- Carries a ring that holds the outer shells of a robot's column. Two brackets per ring, one on each flank of the central upright; 800 a year in all.
- Datum: the corner where the upright's flat flank meets the underside of the ring's disc.
- The flank is 60 mm wide and has M5 threads on its centreline, 20 and 37 mm below the datum.
- The disc lies on top. It has 4.5 mm holes 20 mm out from the flank, 11 mm each side of the centreline, for M4 screws put in from above. No tool gets underneath.
- A person leaning on the shells can push the lower ring sideways with about 235 N before the robot tips.
- Indoors; shells come off often, so the ring mustn't work loose.

Two faces at a right angle, with screws in each, make this a plain angle: 4 mm mild steel, laser-cut, bent once, tapped and zinc plated.

The thickness comes from the M4 screws, which must find their thread in the top leg because no nut can be held below it. Four millimetres gives nearly six turns. The top leg is 34 mm long and the other 46 mm, both 40 mm wide, so all holes stay well clear of the bend with its 4 mm inside radius.

If one bracket took the whole 235 N, pulling away from the upright, the leg would bend at its upper screw with 235 × 20 = 4,700 N mm. The hole leaves 34.5 mm of width there: 4,700/(34.5 × 4²/6) = 51 MPa, far below yield. Two screws in line down the flank stop the bracket from turning. It is symmetrical about its centreline, so one part fits both flanks.

CAD program (build123d, mm):

```python
"""Ring bracket. About the top of its outer corner, with the spine toward -x."""

import math
from build123d import *

CLEAR = {3: 3.4, 4: 4.5, 5: 5.5, 6: 6.6, 8: 9.0}
SPINE_HALF = 50
SPINE_Y = 32
SPINE_BACK = 92
SPINE_MID = (SPINE_Y + SPINE_BACK) / 2
STEEL_T = 4
BEND_R = 4
BRACKET_W, BRACKET_LEGS, BRACKET_SCREWS, BRACKET_TAPS = 40, (34, 46), (20, 37), ((70, 51), (70, 73))
LOW = (Align.CENTER, Align.CENTER, Align.MIN)
HIGH = (Align.CENTER, Align.CENTER, Align.MAX)
RIGHT = (1, 0, 0)


def facing(point, way):
    """A place at the point, with its z along the way."""
    return Location(Plane(origin=point, z_dir=way))


def angle_section(a, b, t=STEEL_T, r=BEND_R):
    """One square bend: its outer corner at the origin, its legs a along x and b along y (either sign)."""
    sx, sy = math.copysign(t, a), math.copysign(t, b)
    with BuildSketch() as section:
        Polygon((0, 0), (a, 0), (a, sy), (sx, sy), (sx, b), (0, b), align=None)
        fillet(section.vertices().sort_by_distance((0, 0))[0], r + t)
        fillet(section.vertices().sort_by_distance((sx, sy))[0], r)
    return section.sketch


with BuildPart() as bracket:
    extrude(Plane.XZ * angle_section(BRACKET_LEGS[0], -BRACKET_LEGS[1]), amount=BRACKET_W / 2, both=True)
    with Locations(*[facing((0, 0, -z), RIGHT) for z in BRACKET_SCREWS]):
        Cylinder(CLEAR[5] / 2, STEEL_T, align=LOW, mode=Mode.SUBTRACT)
    with Locations(*[(x - SPINE_HALF, y - SPINE_MID, 0) for x, y in BRACKET_TAPS]):
        Cylinder(2, STEEL_T, align=HIGH, mode=Mode.SUBTRACT)

result = bracket.part
```
